The electronics of a flying laser tag target need a case, open at the top, where a lid 1.6 mm thick closes it. The lid's screw holes are countersunk underneath, 6 mm across at 90 degrees. The craft also lands on it. Make 300 a year.

Datum: outer bottom face, x across, y toward the rear, in mm.
- Board: 1 thick, parts down, underside at 8.4. It is 51 wide, 31 at the nose, from y = -41 to 17.5, but only to 14 beyond x = 14.5, and notched 7.6 wide round the front screw. Tapping screws, 2.2, at (±11, -26) and (±8, 7).
- Three 5 mm lamps at (0, -20.7) and (±16.5, 3) reach through the bottom. A sensor at (0, -2.3) looks down, lens base at 2.9, and needs 44 degrees each way.
- Sockets 4.8 high hang under the board. In front: 7.9 wide at x = -10.8, 9.9 at 9.4. Behind: 7.9 at 0, 5.9 at 21.5, flush with the wall. USB-C is at -17.5, a second sensor at 9.5. A sounder inside must be heard.
- An infrared emitter, 5 across, points forward at height 5.8.
- M3 x 20 screws enter from below at (0, -32) and (±30.5, -3). Landings put 300 N on one head, 5.5 across.

The landing comes in through three screw heads, so each screw gets a full-height column: solid ears at the sides and a 7.2 mm post in front. Under one head, 300 N on 14.7 mm² gives 20 MPa, which PETG bears.

It is printed solid, bottom face down, so the visible face comes out flat. Walls are 1.6 mm and the floor 1.2 mm. The outline follows the board with 0.4 mm of play.

Four posts, 5 mm thick and 8.4 high, carry the board, with 1.9 mm pilot holes for the tapping screws. The lamps get 6.4 mm holes. The sensor's window is 5.6 mm square: half of that over a depth of 2.9 mm gives the 44 degrees.

The rear sockets are flush with the wall, so the board has to swing in tail first. Their openings are therefore taller than the front ones, which fit with 0.2 mm all round. Small cones round the screw holes centre the lid. Slots in one side let the sound out.

The part in FreeCAD (millimetres):

```python
"""Module housing."""

import math

import FreeCAD as App
import Part
from FreeCAD import Vector

NOSE_W, NOSE_FRONT, NOSE_CHAMFER, SHOULDER_Y, BODY_W, BODY_REAR, NOTCH_X, NOTCH_Y = 35, -43, 2, -22, 55, 19.5, 16.5, 16
EAR_W, EAR_L, EAR_Y, SCREW_X, FRONT_SCREW_Y, FRONT_POST_D = 69, 10.5, -3, 30.5, -32, 7.2
HOUSING_H, LID_T, WALL, FLOOR = 14, 1.6, 1.6, 1.2
EAR_R, SHOULDER_BLEND, SEAM = 0.8, 1, 0.3
LAMPS, LAMP_HOLE, WINDOW_Y, WINDOW_W = [(0, -20.7), (-16.5, 3), (16.5, 3)], 6.4, -2.3, 5.6
LED_L, LAMP_OUT = 8.6, 0.2  # T-1 3/4, the 5 mm LED's case; the lamps sit on the board, and their domes stand 0.2 out of the bottom face, less than the screw heads that the craft lands on
PCB_Z = LED_L - LAMP_OUT
PCB_SCREWS = [(-11, -26), (11, -26), (-8, 7), (8, 7)]
POST_D = 5
PILOT_HOLE = 1.9
PLUG_ROOM = 0.2
PH_PITCH = 2
PH_END = 3.9
PH_H = 4.8
SOCKETS = {"sensor": (("HIT3", "GND", "+3V3"), -10.8, NOSE_FRONT, -1), "pilot": (("RETURN", "DATA3", "GND", "+5V"), 9.4, NOSE_FRONT, -1),
           "supply": (("VIN", None, "GND"), 0, BODY_REAR, 1), "fire": (("TRIGGER", "GND"), 21.5, NOTCH_Y, 1)}  # the supply's plug is too wide for the fire socket
SWING_ROOM = (0.2, 1)
USB_X, USB_OPENING, REAR_EYE_X = -17.5, (12.4, 6.6), 9.5  # USB-C plug room
EMITTER_Z = 5.8
M3_CLEAR = 3.4
CONE_PILOT = 5.7
CONE_PILOT_H = 0.6
LID_TOP = HOUSING_H + LID_T
MODULE_SCREWS = [(0, FRONT_SCREW_Y), (-SCREW_X, EAR_Y), (SCREW_X, EAR_Y)]


def outline(corners):
    """A polygon through (x, y, radius) corners."""
    points = [Vector(x, y, 0) for x, y, radius in corners]
    arcs, ends = [], []
    for k, point in enumerate(points):
        radius = corners[k][2]
        if not radius:
            ends.append((point, point))
            continue
        back = (points[k - 1] - point).normalize()
        ahead = (points[(k + 1) % len(points)] - point).normalize()
        half = back.getAngle(ahead) / 2
        reach = radius / math.tan(half)
        start, end = point + back * reach, point + ahead * reach
        middle = point + (back + ahead).normalize() * (radius / math.sin(half) - radius)
        ends.append((start, end))
        arcs.append((k, Part.Arc(start, middle, end).toShape()))
    arcs = dict(arcs)
    edges = []
    for k in range(len(points)):
        edges.append(Part.LineSegment(ends[k - 1][1], ends[k][0]).toShape())
        if k in arcs:
            edges.append(arcs[k])
    return Part.Face(Part.Wire(edges))


def rounded_rectangle(width, length, radius, y=0):
    w, l = width / 2, length / 2
    return outline([(-w, y - l, radius), (w, y - l, radius), (w, y + l, radius), (-w, y + l, radius)])


def module_plan(inset=0.0, chamfer=NOSE_CHAMFER, radius=0.0):
    """The housing's corners without its ears, set in from the outer walls."""
    nose, body, front = NOSE_W / 2 - inset, BODY_W / 2 - inset, NOSE_FRONT + inset
    shoulder = SHOULDER_Y + inset * math.tan(math.radians(22.5))
    side = [(nose - chamfer, front, 0), (nose, front + chamfer, 0), (nose, shoulder, radius), (body, shoulder + body - nose, 0)]
    rear = [(body, NOTCH_Y - inset, max(2 - inset, 0.3)), (NOTCH_X - inset, NOTCH_Y - inset, radius), (NOTCH_X - inset, BODY_REAR - inset, 0), (-body, BODY_REAR - inset, 0)]
    return side + rear + [(-x, y, r) for x, y, r in side[::-1]]


def ph_width(pins):
    return PH_END + PH_PITCH * (pins - 1)


def row(count, pitch, x=0, y=0):
    return [(x + pitch * (k - (count - 1) / 2), y) for k in range(count)]


def make_module_housing():
    body = outline(module_plan(radius=SHOULDER_BLEND)).extrude(Vector(0, 0, HOUSING_H))
    ears = rounded_rectangle(EAR_W, EAR_L, EAR_R, EAR_Y).extrude(Vector(0, 0, HOUSING_H))
    housing = body.fuse(ears).removeSplitter()
    housing = housing.makeChamfer(SEAM, [e for e in housing.Edges if e.CenterOfMass.z > HOUSING_H - 0.01])
    cavity = outline(module_plan(WALL, 0.6)).extrude(Vector(0, 0, HOUSING_H))
    cavity.translate(Vector(0, 0, FLOOR))
    housing = housing.cut(cavity)

    posts = [Part.makeCylinder(FRONT_POST_D / 2, HOUSING_H, Vector(*MODULE_SCREWS[0], 0))]
    holes = []
    for x, y in PCB_SCREWS:
        posts.append(Part.makeCylinder(POST_D / 2, PCB_Z, Vector(x, y, 0)))
        holes.append(Part.makeCylinder(PILOT_HOLE / 2, PCB_Z, Vector(x, y, 0.8)))
    for x, y in MODULE_SCREWS:
        posts.append(Part.makeCone(CONE_PILOT / 2, CONE_PILOT / 2 - CONE_PILOT_H, CONE_PILOT_H, Vector(x, y, HOUSING_H)))
        holes.append(Part.makeCylinder(M3_CLEAR / 2, LID_TOP, Vector(x, y, 0)))
    housing = housing.multiFuse(posts).removeSplitter()

    for x, y in LAMPS:
        holes.append(Part.makeCylinder(LAMP_HOLE / 2, FLOOR, Vector(x, y, 0)))
    holes.append(Part.makeBox(WINDOW_W, WINDOW_W, FLOOR, Vector(-WINDOW_W / 2, WINDOW_Y - WINDOW_W / 2, 0)))

    for nets, x, wall, way in SOCKETS.values():
        below, above = (PLUG_ROOM + room * (way > 0) for room in SWING_ROOM)
        width = ph_width(len(nets)) + 2 * PLUG_ROOM
        corner = Vector(x - width / 2, wall - way * WALL / 2 - WALL / 2, PCB_Z - PH_H - below)
        holes.append(Part.makeBox(width, WALL, below + PH_H + above, corner))

    holes.append(Part.makeCylinder(2.6, WALL, Vector(0, NOSE_FRONT, EMITTER_Z), Vector(0, 1, 0)))

    usb = rounded_rectangle(*USB_OPENING, 2).extrude(Vector(0, 0, WALL))
    usb.Placement = App.Placement(Vector(USB_X, BODY_REAR, PCB_Z - 1.6), App.Rotation(Vector(1, 0, 0), 90))
    holes.append(usb)
    holes.append(Part.makeBox(7, WALL, 4, Vector(REAR_EYE_X - 3.5, BODY_REAR - WALL, PCB_Z - 1.8 - 2)))

    # sound holes
    for y, z in row(2, 4, 9, 4):
        holes.append(Part.makeBox(WALL, 2, 4, Vector(BODY_W / 2 - WALL, y - 1, z - 2)))

    for hole in holes:
        housing = housing.cut(hole)
    return housing.removeSplitter()


result = make_module_housing()
Part.show(result)
```
